Seven copper bars need a core that insulates them, holds them in a ring and mounts them on a motor shaft. Yearly need: 100,000.

Datum is a step on the shaft. Behind it the steel seat is 8.03 mm across; the body starts 0.5 mm behind the step and ends at 24.4 mm, where a washer rests on it. A press fit must hold it by itself.

The bars' inner faces lie on a 17.5 mm circle, with 0.5 mm slits between them. Sloping anchors reach inward to 6.9 mm radius, between 3.6 and 22.4 mm from the datum, and thin lips stand on the inner faces. The front ends are open hooks, which must stay free outside for the wire.

Each bar pulls outward with 206 N at 30,000 rpm. The hooks are later closed red-hot, and carbon dust settles everywhere.

Red-hot hooks would melt a thermoplastic, so the body is glass-filled phenolic. It is pressed into the seven bars while ribs in the mould hold them apart. The resin flows round anchors and lips and into the grooves beside them, so the bars are locked in with no further piece.

The bore is reamed to 8.0 mm after moulding, for a 0.03 mm press. The strain is 0.03/8, and at 14 GPa that is at most 53 MPa, against a strength of about 80. At least 2.8 mm of resin remains between anchors and shaft, for both the fit and the insulation.

The outside is 17.9 mm across at its widest, so resin fills the feet of the slits 0.2 mm deep and braces the bars sideways, while air parts them above. From there the body tapers by 0.15 mm in radius each way, for release. Its nose narrows to 14.8 mm under the hooks, and a 0.3 mm chamfer leads it onto the shaft.

The part in FreeCAD (millimetres):

```python
"""Commutator body. Glass-filled phenolic, moulded round the anchors and lips of the seven bars, and into their grooves and the feet of the slits.

z is the shaft's axis and runs to the rear; the step on the shaft, the brief's datum, lies at z = 62.5.
"""

from math import copysign, cos, radians, sin
import FreeCAD as App
import Part
from FreeCAD import Vector

SLOTS = 7
PITCH = 360 / SLOTS
LEAD_IN = 0.3
COMM_SEAT_D = 8
COMM_D, BAR_T, SLIT, BAR_Z, BAR_END = 20, 1.4, 0.5, 69.3, 81.6
SKIM = 0.15  # the brush track is turned down by so much on the finished rotor
BAR_R = COMM_D / 2 + SKIM
HOOK_Z, HOOK_L, HOOK_W, HOOK_R, HOOK_SHUT = 64.5, 10.2, 3.2, 0.48, 188
COLD_R = 0.8 * BAR_T  # inside radius of what is bent cold
FRONT_ANCHOR_L, REAR_ANCHOR_L, ANCHOR_SLOPE, LANCE = 2, 2.2, 45, 0.3
LIP_Z, LIP_END, LIP_T, LIP_H = 69.8, 81, 0.4, 1.5  # two lips, pared from the bar's inner face, hold it down under the brush track
LIP_APART, LIP_RISE, PARE_SLOPE = 10, 50, 10  # degrees: between their roots; of a lip and of its groove's floor to the face
HOOK_LIP_Z = 66.2  # root of a third lip, pared across the hook's foot, which holds the hook down at speed
BODY_D, BODY_Z, BODY_END, BODY_TAPER, NOSE_D, NOSE_L = 17.9, 63, 86.9, 0.15, 14.8, 1.5
ORIGIN, Y_AXIS, Z_AXIS = Vector(0, 0, 0), Vector(0, 1, 0), Vector(0, 0, 1)


def tab(start, bend_z, bend_r, angle, leg):
    """One pitch of the bar from z = start to bend_z, a bend (+ to the left, seen in (r, z)) and a straight leg."""
    up = copysign(1, bend_z - start)
    out = -copysign(1, angle) * up
    centre_r = BAR_R - BAR_T / 2 + out * (bend_r + BAR_T / 2)
    inside, outside = bend_r, bend_r + BAR_T
    fold = radians(abs(angle))

    def at(radius, a, run=0):
        """Point in (r, z) at angle a round the bend, and then so far along the tangent."""
        return Vector(centre_r + out * (run * sin(a) - radius * cos(a)), 0,
                      bend_z + up * (run * cos(a) + radius * sin(a)))

    inside_start = Vector(at(inside, 0).x, 0, start)
    outside_start = Vector(at(outside, 0).x, 0, start)
    outline = [
        Part.LineSegment(inside_start, at(inside, 0)),
        Part.Arc(at(inside, 0), at(inside, fold / 2), at(inside, fold)),
        Part.LineSegment(at(inside, fold), at(inside, fold, leg)),
        Part.LineSegment(at(inside, fold, leg), at(outside, fold, leg)),
        Part.LineSegment(at(outside, fold, leg), at(outside, fold)),
        Part.Arc(at(outside, fold), at(outside, fold / 2), at(outside, 0)),
        Part.LineSegment(at(outside, 0), outside_start),
        Part.LineSegment(outside_start, inside_start),
    ]
    face = Part.Face(Part.Wire([curve.toShape() for curve in outline]))
    return face.revolve(ORIGIN, Z_AXIS, PITCH).rotated(ORIGIN, Z_AXIS, -PITCH / 2)


def lips(depth, angle):
    """Three blocks, hinged at the roots of the lips and turned by angle to the bar's inner face."""
    root_r = BAR_R - BAR_T + LIP_T
    sides = [
        Part.makeBox(depth, LIP_H, LIP_END - LIP_Z, Vector(-depth, y, 0))
        .rotated(ORIGIN, Z_AXIS, hand * angle)
        .translated(Vector(root_r, 0, LIP_Z))
        .rotated(ORIGIN, Z_AXIS, hand * LIP_APART / 2)
        for hand, y in ((1, 0), (-1, -LIP_H))
    ]
    foot = (
        Part.makeBox(depth, HOOK_W, LIP_H, Vector(-depth, -HOOK_W / 2, -LIP_H))
        .rotated(ORIGIN, Y_AXIS, angle)
        .translated(Vector(root_r, 0, HOOK_LIP_Z))
    )
    return foot.fuse(sides)


def slab(width, height):
    """Block across the whole commutator, centred on the axis and standing on z = 0."""
    return Part.makeBox(2 * COMM_D, width, height, Vector(-COMM_D, -width / 2, 0))


def make_bar():
    """Its ends and its three lips dovetail into the body; the hook stands open for winding, and is then closed red-hot on the wire."""
    hook = tab(BAR_END, HOOK_Z, HOOK_R, HOOK_SHUT, HOOK_L - radians(HOOK_SHUT) * (HOOK_R + BAR_T / 2))
    front = tab(BAR_END, BAR_Z, COLD_R, -ANCHOR_SLOPE, FRONT_ANCHOR_L)
    rear = tab(BAR_Z, BAR_END, COLD_R, ANCHOR_SLOPE, REAR_ANCHOR_L)

    bar = (
        front.fuse(rear)
        .cut(slab(HOOK_W + 2 * LANCE, BAR_Z))
        .fuse(hook.common(slab(HOOK_W, BAR_END)))
        .removeSplitter()
    )
    slit = slab(SLIT, BODY_END)
    for angle in (-PITCH / 2, PITCH / 2):
        bar = bar.cut(slit.rotated(ORIGIN, Z_AXIS, angle))
    return bar.cut(lips(2 * LIP_T, PARE_SLOPE)).fuse(lips(LIP_T, LIP_RISE)).removeSplitter()


bar, r = make_bar(), BODY_D / 2
grooves = lips(2 * LIP_T, PARE_SLOPE)

profile = Part.makePolygon([
    Vector(x, 0, z) for x, z in [
        (COMM_SEAT_D / 2, BODY_Z + LEAD_IN), (COMM_SEAT_D / 2 + LEAD_IN, BODY_Z),
        (NOSE_D / 2, BODY_Z), (r - BODY_TAPER, BODY_Z + NOSE_L), (r, BAR_Z), (r - BODY_TAPER, BODY_END),
        (COMM_SEAT_D / 2, BODY_END), (COMM_SEAT_D / 2, BODY_Z + LEAD_IN),
    ]
])
body = Part.Face(profile).revolve(ORIGIN, Z_AXIS, 360)
for i in range(SLOTS):
    body = body.fuse(grooves.rotated(ORIGIN, Z_AXIS, i * PITCH))
for i in range(SLOTS):
    body = body.cut(bar.rotated(ORIGIN, Z_AXIS, i * PITCH))

result = body.removeSplitter()
Part.show(result)
```
